Stacked 65 mm long, these sheets form the stator of a 3,000 r/min, eight-pole motor; 650,000 are needed a year. The stack shrinks into a Ø110 JS7 aluminium bore that must grip it to 135 °C, and surrounds a Ø58.8 rotor that needs 0.6 mm of running gap. It has twelve teeth, the first on the horizontal axis, each carrying about 0.75 mWb and a coil of 24 turns of Ø1.28 wire over 0.5 mm of insulation, laid by a Ø2.4 needle; insulators at both ends bring four Ø2.6 pegs on Ø102 at 30° and every 90°, and an M4 set screw enters from below to stop the stack turning.

The number needed pays for a progressive die, and M400-50A in 0.5 mm makes the stack from 130 sheets. The outside is Ø110.18, held to js7. With the bore's tolerance, at least 0.145 mm of grip remains, which lasts to about 135 °C. The bore is Ø60, for the 0.6 mm gap.

The teeth are 8.4 mm wide: 0.75 mWb over 8.4 × 65 mm is 1.4 T, below saturation. The yoke carries a little over half of that flux. It is narrowest behind the middle of each slot, at 5.4 mm, which gives about 1.2 T.

The slots open 3 mm wide to the bore, enough for the needle, and their corners are rounded by 1 mm. Four notches, 4.4 mm wide and 2 mm deep, are cut in the rim. The lowest takes the set screw; the other three take the weld beads that join the stack, below the surface that the bore grips.

The model, in build123d:

```python
"""Stator lamination."""

import math
from build123d import *

SHEET = 0.5
STATOR_D, STATOR_BORE, STATOR_SHRINK = 110, 60, 0.18  # the aluminium housing still grips at 135 C
SLOTS, TOOTH_W, SHOE, YOKE, SLOT_OPENING, SLOT_CORNER = 12, 8.4, 32.2, 48, 3, 1
SLOT_ANGLE = 360 / SLOTS
PEG_CIRCLE = 102
PEG_HOLE = 3
NOTCH_W = 4.4
NOTCH_DEPTH = 2


def tan(degrees):
    return math.tan(math.radians(degrees))


def polar(radius, degrees):
    return radius * math.cos(math.radians(degrees)), radius * math.sin(math.radians(degrees))


def rounded_outline(corners):
    """A face in the XY plane through (x, y, corner radius)."""
    with BuildSketch() as outline:
        Polygon(*[c[:2] for c in corners], align=None)
        for x, y, radius in corners:
            if radius:
                fillet(outline.vertices().sort_by_distance((x, y, 0))[0], radius)
    return outline.sketch.faces()[0]


def slot_corners(inset=0):
    """A stator slot about the x axis as (x, y, corner radius), from one lip of its opening round to the other; inset makes it smaller."""
    half, flank = SLOT_ANGLE / 2, TOOTH_W / 2 + inset
    shoe, yoke, radius = SHOE + inset, YOKE - inset, SLOT_CORNER - inset
    cos, sin = polar(1, half)
    corner = lambda along: (along * cos + flank * sin, flank * cos - along * sin, radius)
    lip = (shoe / cos - SLOT_OPENING / 2 * tan(half), -SLOT_OPENING / 2, 0)
    below = [lip, corner(shoe), corner(yoke)]
    return [*below, (yoke / cos, 0, radius), *[(x, -y, r) for x, y, r in below[::-1]]]


def slot_window(inset=0):
    """The corners of a slot with its opening, which runs out into the bore."""
    mouth = STATOR_BORE / 2 - 1
    return [(mouth, -SLOT_OPENING / 2, 0), *slot_corners(inset), (mouth, SLOT_OPENING / 2, 0)]


with BuildPart() as sheet:
    with BuildSketch():
        Circle((STATOR_D + STATOR_SHRINK) / 2)
        Circle(STATOR_BORE / 2, mode=Mode.SUBTRACT)
        with PolarLocations(0, SLOTS, SLOT_ANGLE / 2):
            add(rounded_outline(slot_window()), mode=Mode.SUBTRACT)
        with PolarLocations(PEG_CIRCLE / 2, 4, SLOT_ANGLE):
            Circle(PEG_HOLE / 2, mode=Mode.SUBTRACT)
        with PolarLocations(STATOR_D / 2, 4):
            RectangleRounded(2 * NOTCH_DEPTH, NOTCH_W, 0.3, mode=Mode.SUBTRACT)
    extrude(amount=SHEET)

result = sheet.part
```
